- Frames a touch screen that sits in a recess of a robot's curved chest, and carries it.
- Datum: centre of the glass, which leans back 19 degrees.
- Screen: 296 × 226 mm, visible 288 × 217 mm, 28 mm deep, 1.5 kg. Guests press on it.
- A flat bar across the screen's back, 28 mm behind the glass, has 4.5 mm holes 157 mm to each side, 35 mm above and below the middle.
- Chest shell: its window runs from 105 mm below the datum, 294 mm wide, to 108 mm above it, 302 mm wide, with 5 mm corners. At the middle, the shell's inner face lies about 50 mm ahead of the datum at the window's foot and 11 mm behind it at the top.
- Indoors, in full view, wiped daily.
- Yearly need: 60.

The recess has to join a leaning rectangle to a tapered window in a curved shell, so its side walls are twisted. Printing in nylon powder makes that without a tool. Filling, sanding and paint hide the grain.

The body is a 308 × 238 mm frame whose front follows the shell's inner face, 0.2 mm short of it for glue. Its flanks run straight from 288 × 217 mm at the glass to the window's outline. The frame covers 4 mm or more of the panel's border, and a 4 mm deep rim locates the panel with 0.3 mm of play on each side.

Four 11 mm posts reach back 27.5 mm, 0.5 mm short of the screen's back. They have 3.3 mm pilot holes, 12.5 mm deep, for 4.2 mm tapping screws. A guest's push goes through the bar into the posts, which are part of the same print. The bar also pulls the screen against the frame, and that is why the posts are short. If they end level with the screen's back, the bar meets both at once, and posts printed 0.3 mm too long leave the glass 0.3 mm off the frame. With 0.5 mm to close, the screws bend the bar a little and it presses the screen home; posts 0.3 mm too long still leave it 0.5 - 0.3 = 0.2 mm to bend.

CAD program (build123d, mm):

```python
"""Screen bezel. Forms the recess between the shell and the leaning screen.

The origin is on the floor under the robot's middle, with z up and the front toward -y; the centre of the glass is at (0, -119, 1114).
"""

import math
from bisect import bisect
from functools import cache
from itertools import accumulate
from build123d import *

ADD, CUT, KEEP = Mode.ADD, Mode.SUBTRACT, Mode.INTERSECT
X = Vector(1, 0, 0)
Y = Vector(0, 1, 0)
FAR = 2000


def corners(a, b):
    return [(a, b), (-a, b), (-a, -b), (a, -b)]


PILOT = {2.2: 1.75, 2.9: 2.3, 4.2: 3.3}  # for tapping screws in nylon
SHOULDER_Z = 1160
FORMED_WALL = 3.0
BOND = 0.2
DRAFT = math.tan(math.radians(3))
TORSO_ROWS = [(335, 137, 115, 115, 2.2), (360, 138, 117, 116, 2.2), (435, 142, 122, 119, 2.2), (515, 152, 130, 125, 2.2), (600, 166, 139, 133, 2.2),
              (680, 174, 143, 138, 2.2), (780, 175, 141, 136, 2.25), (860, 174, 137, 128, 2.3), (940, 173, 135, 122, 2.5), (1010, 178, 134, 122, 2.8),
              (1080, 185, 130, 124, 3.1), (1150, 187, 121, 121, 3.4), (1195, 185, 112, 111, 3.5), (1226, 176, 99, 96, 3.5), (1248, 150, 78, 75, 3.3),
              (1259, 100, 50, 49, 2.8), (1262, 45, 25, 25, 2.3), (1263, 10, 8, 8, 2)]
SHIELD_ROWS = [(335, 100, 115), (560, 112, 138), (640, 122, 148), (790, 139, 166), (900, 149, 174), (1000, 158, 173), (1100, 165, 153), (1180, 170, 131),
               (1220, 168, 116), (1245, 150, 85), (1270, 100, 0)]
SHIELD_TIP_Z, SHIELD_TIP_RISE, SHIELD_CROWN, SHIELD_FLANK, SHIELD_EDGE = 628, 150, 8, 1.9, 8
SCREEN_SIZE, SCREEN_LEAN, SCREEN_Y, SCREEN_Z = (288, 217), 19, -119, 1114
WINDOW, WINDOW_CORNER = [(-147, 1009), (147, 1009), (151, 1222), (-151, 1222)], 5  # mouth of the screen's recess
PANEL = (296, 226, 8)
PANEL_BACK = (220, 150, 28)
BEZEL, BEZEL_POSTS = (308, 238), corners(157, 35)
BEZEL_POST_END = 0.5 - PANEL_BACK[2]  # short of the screen's back, so that the bar bends and presses the screen home


def blended(rows, places):
    """Rows at the given places (first column), on curves that pass through the given rows and never overshoot them."""
    rates = [[(v - u) / (b[0] - a[0]) for u, v in zip(a, b)] for a, b in zip(rows, rows[1:])]
    slopes = [rates[0], *([2 * p * q / (p + q) if p * q > 0 else 0 for p, q in zip(a, b)] for a, b in zip(rates, rates[1:])), rates[-1]]
    out = []
    for place in places:
        k = min(max(bisect([r[0] for r in rows], place) - 1, 0), len(rows) - 2)
        h = rows[k + 1][0] - rows[k][0]
        t = (place - rows[k][0]) / h
        out.append([(1 + 2 * t) * (1 - t) ** 2 * a + t * (1 - t) ** 2 * h * p + t * t * (3 - 2 * t) * b + t * t * (t - 1) * h * q
                    for a, b, p, q in zip(rows[k], rows[k + 1], slopes[k], slopes[k + 1])])
    return out


def even(rows, count):
    """So many rows at even steps along the outline."""
    run = [0, *accumulate(math.dist(a[:2], b[:2]) for a, b in zip(rows, rows[1:]))]
    return [r[1:] for r in blended([(s, *r) for s, r in zip(run, rows)], [run[-1] * k / (count - 1) for k in range(count)])]


def spaced(line, count):
    """Points that divide a fine polyline into equal steps."""
    run = [0, *accumulate(math.dist(a, b) for a, b in zip(line, line[1:]))]
    spots = [(min(bisect(run, s := run[-1] * k / count), len(run) - 1) - 1, s) for k in range(count + 1)]
    return [tuple(u + (v - u) * (s - run[i]) / (run[i + 1] - run[i]) for u, v in zip(line[i], line[i + 1])) for i, s in spots]


def arch(half, depth, full, lean=0.0):
    """Half of a rounded outline, from (half, 0) over (0, depth) to (-half, 0); its flanks lean in by the draft."""
    points = []
    for turn in (math.pi * k / 360 for k in range(361)):
        reach = (abs(math.cos(turn)) ** full + abs(math.sin(turn)) ** full) ** (-1 / full)
        rise = depth * reach * math.sin(turn)
        points.append(((half - lean * rise) * reach * math.cos(turn), rise))
    return points


def skin(rings, wall=0.0, closed=True):
    """A smooth solid through rising rings of points, or the room that lies a wall inside it. Open rings are closed by a flat face."""
    grid, wires = [[Vector(p) for p in r] for r in rings], []
    for i, row in enumerate(grid):
        below, above, n, points = grid[max(i - 1, 0)], grid[min(i + 1, len(grid) - 1)], len(row), []
        for j, p in enumerate(row):
            before, after = (row[j - 1], row[(j + 1) % n]) if closed else (row[max(j - 1, 0)], row[min(j + 1, n - 1)])
            points.append(p - (after - before).cross(above[j] - below[j]).normalized() * wall)
        if i in (0, len(grid) - 1):
            level = sum(p.Z for p in points) / n
            points = [Vector(p.X, p.Y, level) for p in points]
        if closed:
            wires.append(Wire([Edge.make_spline(points, periodic=True, parameters=list(range(n + 1)))]))
        else:
            points[0], points[-1] = (Vector(points[k].X, row[k].Y, points[k].Z) for k in (0, -1))
            wires.append(Wire([Edge.make_spline(points, parameters=list(range(n))), Edge.make_line(points[-1], points[0])]))
    return Solid.make_loft(wires)


def larger(a, b, radius):
    """The larger of two sizes, with a blend where they cross."""
    return (a + b + math.hypot(a - b, radius)) / 2


def torso_line(side, z, half, front, back, full):
    """The back (side 1) or the front (side -1) of the torso at one height, anticlockwise; the shield stands out of the front."""
    if side > 0:
        return arch(half, back, full, DRAFT)
    _, width, depth = blended(SHIELD_ROWS, [z])[0]
    tip = max(SHIELD_TIP_Z + SHIELD_TIP_RISE - z, 0) / SHIELD_TIP_RISE
    line = []
    for x, trunk in arch(half, front, full, DRAFT):
        outside = (((abs(x) / width) ** 3 + tip ** 3) ** (1 / 3) - 1) * width
        shield = depth - SHIELD_CROWN * (x / width) ** 2 - SHIELD_FLANK * larger(outside, 0, SHIELD_EDGE)
        line.append((-x, -trunk - (larger(shield, trunk, SHIELD_EDGE) - trunk) * math.tanh(trunk / front * 3) ** 2))
    return line


@cache
def torso_body(side, wall=0.0):
    rows, steps = (84, 52) if side < 0 else (56, 24)
    crown = lambda y, z: z - DRAFT * abs(y) * max(z - SHOULDER_Z, 0) / (TORSO_ROWS[-1][0] - SHOULDER_Z)
    return skin([[(x, y, crown(y, row[0])) for x, y in spaced(torso_line(side, *row), steps)] for row in even(TORSO_ROWS, rows)], wall, closed=False)


SCREEN = Plane((0, SCREEN_Y, SCREEN_Z), x_dir=X, z_dir=(-Y).rotate(Axis.X, -SCREEN_LEAN))


def slab(x=(-FAR, FAR), y=(-FAR, FAR), z=(-FAR, FAR), mode=ADD, on=Plane.XY):
    """A block between limits."""
    with Locations(on.location * Pos(sum(x) / 2, sum(y) / 2, sum(z) / 2)):
        Box(abs(x[1] - x[0]), abs(y[1] - y[0]), abs(z[1] - z[0]), mode=mode)


def rods(d, z, places=((0, 0),), mode=ADD, on=Plane.XY):
    """Cylinders square to a plane, between two heights over it."""
    with Locations(*(on.location * Pos(x, y, sum(z) / 2) for x, y in places)):
        Cylinder(d / 2, abs(z[1] - z[0]), mode=mode)


def holes(d, places=((0, 0),), z=(-FAR, FAR), on=Plane.XY):
    rods(d, z, places, CUT, on)


def prism(outline, z, mode=ADD, on=Plane.XY, corner=0):
    """A polygon extruded between two heights over a plane."""
    with BuildSketch(on.offset(min(z))) as section:
        Polygon(*outline, align=None)
        if corner:
            fillet(section.vertices(), corner)
    extrude(section.sketch, abs(z[1] - z[0]), dir=on.z_dir, mode=mode)


def pad(size, corner, z, at=(0, 0), mode=ADD, on=Plane.XY):
    """A rectangle with round corners, extruded."""
    prism([(at[0] + x, at[1] + y) for x, y in corners(size[0] / 2, size[1] / 2)], z, mode, on, corner)


mouth = Plane((0, -172, WINDOW[0][1]), x_dir=X, z_dir=(-Y).rotate(Axis.X, -16))
with BuildPart() as p:
    pad(BEZEL, 6, (-4, 60), on=SCREEN)
    rods(11, (BEZEL_POST_END, 60), BEZEL_POSTS, on=SCREEN)
    add(torso_body(-1, FORMED_WALL + BOND), mode=KEEP)
    slab((-PANEL[0] / 2 - 0.3, PANEL[0] / 2 + 0.3), (-PANEL[1] / 2 - 0.3, PANEL[1] / 2 + 0.3), (-40, 0), CUT, SCREEN)
    with BuildSketch(SCREEN):
        RectangleRounded(*SCREEN_SIZE, 2)
    with BuildSketch(mouth) as window:
        Polygon(*((x, (z - WINDOW[0][1]) / mouth.y_dir.Z) for x, z in WINDOW), align=None)
        fillet(window.vertices(), WINDOW_CORNER)
    loft(ruled=True, mode=CUT)
    extrude(window.sketch, 60, dir=-Y, mode=CUT)
    holes(PILOT[4.2], BEZEL_POSTS, (-40, 12.5 + BEZEL_POST_END), SCREEN)

result = p.part
```
